At the end of a lift arm a tool hangs on a vertical spindle. Design the housing that its bearings sit in. z runs up from the housing's lower mouth.

- Lip seal, 72 mm outside: 0 to 8.
- Tapered bearings, 68 mm outside: 10 to 29 and 165 to 184.
- The spindle's lock nut, 58 mm across, above the upper bearing; the spindle ends at 201.
- A press-in cover, 72 mm across and 9 mm deep, closes the top.

The arm's head holds the housing by two 10 mm plates, at 8 to 18 and 212 to 222, whose holes are cut to suit. A flat back plate stands 45 mm from the axis. The tool weighs 850 N with its load, and a push can add 294 N m. The bearings are greased in service. Build rate: 20 a year.

The bearings are 155 mm apart, so a push of 294 N m loads each with 1.9 kN. That is light. What matters is that both seats share one axis after the housing has been welded to its plates. It is turned from thick S355 tube, and the seats are ground after welding.

The body is 90 mm, so it just lies against the back plate. At each end it steps down to 86 mm, for 18 mm below and 16 mm above. The plates slip over these ends and stop on the shoulders, which sets their spacing without a jig.

Inside, the bore narrows to 59 mm between the bearings and gives each outer ring a 4.5 mm shoulder. Above the upper seat it opens to 72 mm, which passes the bearing and nut and takes the cover. The total length is 228 mm, so the cover clears the spindle's end by 18 mm. A tapped M6 hole at mid-height takes the grease nipple.

The part in FreeCAD (millimetres):

```python
"""Swivel housing."""

import FreeCAD as App
import Part
from FreeCAD import Vector

LEAD = 1  # lead-in chamfers
outer, width, seal_d, seal_w = 68, 19, 72, 8
far, length, body, spigot = 165, 228, 90, 86
SEAL_GAP = 2
CUP_SHOULDER = 4.5
BEARING_PRESS = 0.03  # the cups and the first cone; the second cone slides under its nut
SHELF_T = 10
SHELF_UP = 8
SADDLE_DOWN = 6
SWIVEL_HOUSING_ENDS = (SHELF_UP + SHELF_T, SADDLE_DOWN + SHELF_T)


def half_section(*points):
    """Radius and height of each corner of a turned piece."""
    corners = [Vector(r, 0, z) for r, z in points]
    return Part.Face(Part.makePolygon(corners + corners[:1]))


def housing(first_long, last_long):
    """A tube with a spigot at each end; inside, a seal seat and two cup seats."""
    seal, cup, middle = seal_d / 2, (outer - BEARING_PRESS) / 2, outer / 2 - CUP_SHOULDER
    near, mouth, end = seal_w + SEAL_GAP + width, far + width, length
    tube = half_section(
        (seal + LEAD, 0), (spigot / 2 - LEAD, 0), (spigot / 2, LEAD), (spigot / 2, first_long), (body / 2, first_long),
        (body / 2, end - last_long), (spigot / 2, end - last_long), (spigot / 2, end - LEAD), (spigot / 2 - LEAD, end),
        (seal + LEAD, end), (seal, end - LEAD), (seal, mouth), (cup + LEAD, mouth), (cup, mouth - LEAD), (cup, far), (middle, far),
        (middle, near), (cup, near), (cup, seal_w + LEAD), (cup + LEAD, seal_w), (seal, seal_w), (seal, LEAD),
    ).revolve(Vector(0, 0, 0), Vector(0, 0, 1), 360)
    nipple = Part.makeCylinder(6 / 2, body / 2, Vector(0, -body / 2, length // 2), Vector(0, 1, 0))
    return tube.cut(nipple)  # grease nipple, M6


result = housing(*SWIVEL_HOUSING_ENDS)
Part.show(result)
```
